This part joins one handle tube of a bolt cutter to its jaw and to the opposite handle. Datum: the centre bolt, in the tool's middle plane; X toward the grips, Y outward.

- Centre bolt at (0, 0), through the other handle's ear, 7 mm thick and reaching 9 mm round the bolt. Beside the ear that handle is cut back to 8 mm round the bolt.
- Tail bolt at (-4, 21), through the jaw's tail, 7 mm thick and reaching 7.7 mm round the bolt.
- Both bolts come from behind: washer seat 7.1 mm behind the middle plane, 6.2 mm shank to 4.8 mm ahead of it, then M6 x 0.75, tip at 11.2 mm.
- Tube mouth at (46, 21), leaning 11.6 degrees outward. Its inside is an oval 16 (Y) x 10 mm, 42 mm long, with two 1.5 mm dimples at the rear, 14 and 30 mm in.
- Closing stop: a face on the radius 3.5 degrees above X, to meet the other handle's, which lies 31 to 38 mm out.
- Opening stop: the tail bolt's eye meets its twin on the other handle, which lies at (-4, -21) with the handles closed.

The handles swing 117 degrees apart. Loads: 4.3 kN at the tail bolt, 222 N by hand 168 mm along the tube. Outdoors; 50,000 a year.

The jaw's tail and the other handle's ear are equally thick, so one 7.2 mm slot takes both, with 0.1 mm a side. The bolts then work in double shear. Rear cheeks are faced at 7.1 mm for the washers; front cheeks stand out to 10.4 mm and give 4.8 mm of M6 x 0.75 thread. A 6.3 mm bore runs 2 mm into the front cheek to admit the shank.

I forge the part in C45: a 13.5 mm frame round a 6.6 mm web puts the metal at the edges, where bending needs it. The forging is toughened to 32 HRC before it is cut, as quenching could warp the slotted cheeks beyond their 0.1 mm of play. Slot, eyes and stop are then cut in one set-up, which keeps the holes in line, and the part is painted.

The stub fills the tube's oval without taper, so the tube grips along its whole length, and two pockets take the dimples. At the mouth, 222 x 168/251 gives about 150 MPa.

The part in FreeCAD (millimetres):

```python
"""Upper head."""

import math

import FreeCAD as App
import Part
from FreeCAD import Vector

JAW_TAIL = (62.5, 21)  # X from the jaw's pivot, not from the centre bolt; only Y is used here
TOGGLE = 4  # the centre bolt stands this far behind the tail bolts
PIVOT_BOLT_D = 6
PIVOT_BORE = 6.3
FORK_PLAY = 0.1
SHUT = -2.5
DRAFT, SHOULDER_DRAFT = 7, 4
JAW_T = 7
WEB_T, FRAME_T = 6.6, 13.5
UPPER_EDGE = 2.1
WEB_EDGE = 1.3
ROOT_R = 1.2
TAIL_EYE = (-TOGGLE, JAW_TAIL[1])
TAIL_BOSS_R, HINGE_BOSS_R, BOSS_FACE_R = 8, 7.4, 5.6
UPPER_FRAME = [(-5, -3, 3), (6, -3, 3), (9, 5, 10), (14, 11, 8), (13, 20, 3), (39.5, 23.5, 3), (40.5, 16, 2.5), (27, 10.5, 3),
               (40, 7.8, 6), (53, 11.5, 3), (49, 32, 3), (17, 26, 70), (-7, 28, 3), (-10, 18, 3), (-6, 10, 9)]
UPPER_WEB = [(7, 8, 2), (26.5, 10.5, 11), (33.3, 1.4, 3.5), (40, 1.8, 3.5), (44.5, 13, 2), (42, 27, 2), (7, 23, 2)]
SLOT_W = JAW_T + 2 * FORK_PLAY
FRONT_FACE = 10.4  # the front eyes stand out to take the bolts' threads
REAR_BOSS, REAR_FACE = 8, 7.1  # the rear eyes are faced for the bolts' heads
SLOT_FLOOR = [(1, 46), (13, -18)]
STOP_ANGLE, STOP_FROM, STOP_TO = 1, 28, 44  # the stop faces are radial to the centre bolt
PILOT_BORE = 2
MOUTH, SPLAY = (46, 21), 11.6
TUBE_WALL = 1.5
OVAL_H, OVAL_T, OVAL_L = 19, 13, 42
STUB_L = 48
DIMPLES, DIMPLE_R, DIMPLE_DEPTH = (14, 30), 4.5, 1.5  # the rear wall is punched into two pockets of the stub
AT_MOUTH = App.Placement(Vector(MOUTH[0], MOUTH[1], 0), App.Rotation(Vector(0, 0, 1), SPLAY))


def outline(corners, inset=0):
    """A closed wire through (x, y, radius) corners, given anticlockwise."""
    edges = []
    for i, (x, y, radius) in enumerate(corners):
        corner = Vector(x, y, 0)
        back = (Vector(*corners[i - 1][:2], 0) - corner).normalize()
        ahead = (Vector(*corners[(i + 1) % len(corners)][:2], 0) - corner).normalize()
        half = back.getAngle(ahead) / 2
        inward = (back + ahead).normalize()

        # an inset tightens the outer corners and eases the inner ones
        shift = math.copysign(inset, ahead.cross(back).z)
        corner = corner + inward * (shift / math.sin(half))
        radius = radius - shift

        start = corner + back * (radius / math.tan(half))
        if i:
            edges.append(Part.LineSegment(end, start).toShape())
        else:
            first = start
        end = start
        if radius:
            middle = corner + inward * (radius / math.sin(half) - radius)
            end = corner + ahead * (radius / math.tan(half))
            edges.append(Part.Arc(start, middle, end).toShape())
    edges.append(Part.LineSegment(end, first).toShape())
    return Part.Wire(edges)


def pad(corners, thickness, edge):
    """The front half of a forged slab, drafted from the parting plane, its edge rounded."""
    height = thickness / 2
    parting = outline(corners)
    front = outline(corners, height * math.tan(math.radians(DRAFT))).translated(Vector(0, 0, height))
    slab = Part.makeLoft([parting, front], True, True)
    top = max(slab.Faces, key=lambda face: face.CenterOfMass.z)
    return slab.makeFillet(edge, top.Edges)


def boss(radius):
    """A fork's eye, before it is slotted."""
    profile = [(0, -REAR_BOSS, 0), (BOSS_FACE_R, -REAR_BOSS, 1), (radius - 0.6, -4.8, 3), (radius, 0, 0),
               (radius - 0.8, 6.5, 3), (BOSS_FACE_R, FRONT_FACE, 1.5), (0, FRONT_FACE, 0)]
    turned = Part.Face(outline(profile)).revolve(Vector(0, 0, 0), Vector(0, 1, 0), 360)
    return turned.rotated(Vector(0, 0, 0), Vector(1, 0, 0), 90)


def eye_holes():
    """Reamed through the rear cheek and into the front one, which is tapped beyond."""
    holes = []
    for x, y in [(0, 0), TAIL_EYE]:
        top = SLOT_W / 2 + PILOT_BORE
        reamed = Part.makeCylinder(PIVOT_BORE / 2, 2 * FRONT_FACE, Vector(x, y, top - 2 * FRONT_FACE))
        tapped = Part.makeCylinder(PIVOT_BOLT_D / 2, FRONT_FACE, Vector(x, y, 0))
        holes.append(tapped.fuse(reamed))
    return holes


def roots(head):
    """The inside corners where a frame rises from its web."""
    web = [face for face in head.Faces if all(abs(v.Z - WEB_T / 2) < 0.01 for v in face.Vertexes)]
    walls = [edge for face in head.Faces if max(v.Z for v in face.Vertexes) > WEB_T / 2 + 0.1 for edge in face.Edges]
    return [edge for face in web for edge in face.Edges if any(edge.isSame(wall) for wall in walls)]


def shoulder(side):
    """The face that the tube butts on; side is 1 for the upper head and -1 for the lower."""
    mouth = App.Placement(Vector(MOUTH[0], side * MOUTH[1], 0), App.Rotation(Vector(0, 0, 1), side * SPLAY))
    tilt = App.Placement(Vector(0, 0, 0), App.Rotation(Vector(0, 1, 0), 90 - SHOULDER_DRAFT))
    return mouth.multiply(tilt)


def dimples(side, radius):
    """Balls about the dimples' centres, which lie at the rear of either handle."""
    depth = OVAL_T / 2 - TUBE_WALL - DIMPLE_DEPTH + DIMPLE_R
    return [
        Part.makeSphere(radius, Vector(side * depth, 0, x)).rotated(Vector(0, 0, 0), Vector(0, 1, 0), 90)
        for x in DIMPLES
    ]


def stub(side):
    """It fills the tube's oval without taper; its pockets take the tube's dimples."""
    half_h, half_t = OVAL_H / 2 - TUBE_WALL, OVAL_T / 2 - TUBE_WALL
    profile = Part.makePolygon([
        Vector(-1, 0, 0), Vector(-1, half_h, 0), Vector(OVAL_L, half_h, 0), Vector(STUB_L, 0, 0), Vector(-1, 0, 0),
    ])
    spigot = Part.Face(profile).revolve(Vector(0, 0, 0), Vector(1, 0, 0), 360)
    # the round spigot is flattened to the oval
    flatten = App.Matrix()
    flatten.scale(1, 1, half_t / half_h)
    return spigot.transformGeometry(flatten).cut(dimples(side, DIMPLE_R))


def upper_head_forging():
    head = pad(UPPER_FRAME, FRAME_T, UPPER_EDGE).fuse(pad(UPPER_WEB, WEB_T, WEB_EDGE)).removeSplitter()
    head = head.makeFillet(ROOT_R, roots(head))
    beyond = Part.makeBox(100, 100, 50, Vector(-50, -50, 0))
    beyond.Placement = shoulder(1).multiply(beyond.Placement)
    head = head.cut(beyond)
    head = head.fuse(head.mirror(Vector(0, 0, 0), Vector(0, 0, 1))).removeSplitter()

    tail_boss = boss(TAIL_BOSS_R).translated(Vector(TAIL_EYE[0], TAIL_EYE[1], 0))
    # the seam of the hinge's boss is turned into the frame
    hinge_boss = boss(HINGE_BOSS_R).rotated(Vector(0, 0, 0), Vector(0, 0, 1), 90)
    spigot = stub(1)
    spigot.Placement = AT_MOUTH.multiply(spigot.Placement)
    return head.fuse(tail_boss).fuse(hinge_boss).fuse(spigot).removeSplitter()


# one slot takes the jaw's tail and the lower head's ear
slot_corners = [*SLOT_FLOOR, (-20, SLOT_FLOOR[1][1]), (-20, SLOT_FLOOR[0][1]), SLOT_FLOOR[0]]
slot = Part.Face(Part.makePolygon([Vector(x, y, -SLOT_W / 2) for x, y in slot_corners])).extrude(Vector(0, 0, SLOT_W))
# the stop
stop = Part.makeBox(STOP_TO - STOP_FROM, 3, FRAME_T, Vector(STOP_FROM, -3, -FRAME_T / 2))
stop = stop.rotated(Vector(0, 0, 0), Vector(0, 0, 1), STOP_ANGLE - SHUT)
rear_facing = Part.makeBox(200, 200, REAR_BOSS, Vector(-100, -100, -REAR_FACE - REAR_BOSS))

result = upper_head_forging().cut(slot).cut(stop).cut(rear_facing).cut(eye_holes())
Part.show(result)
```
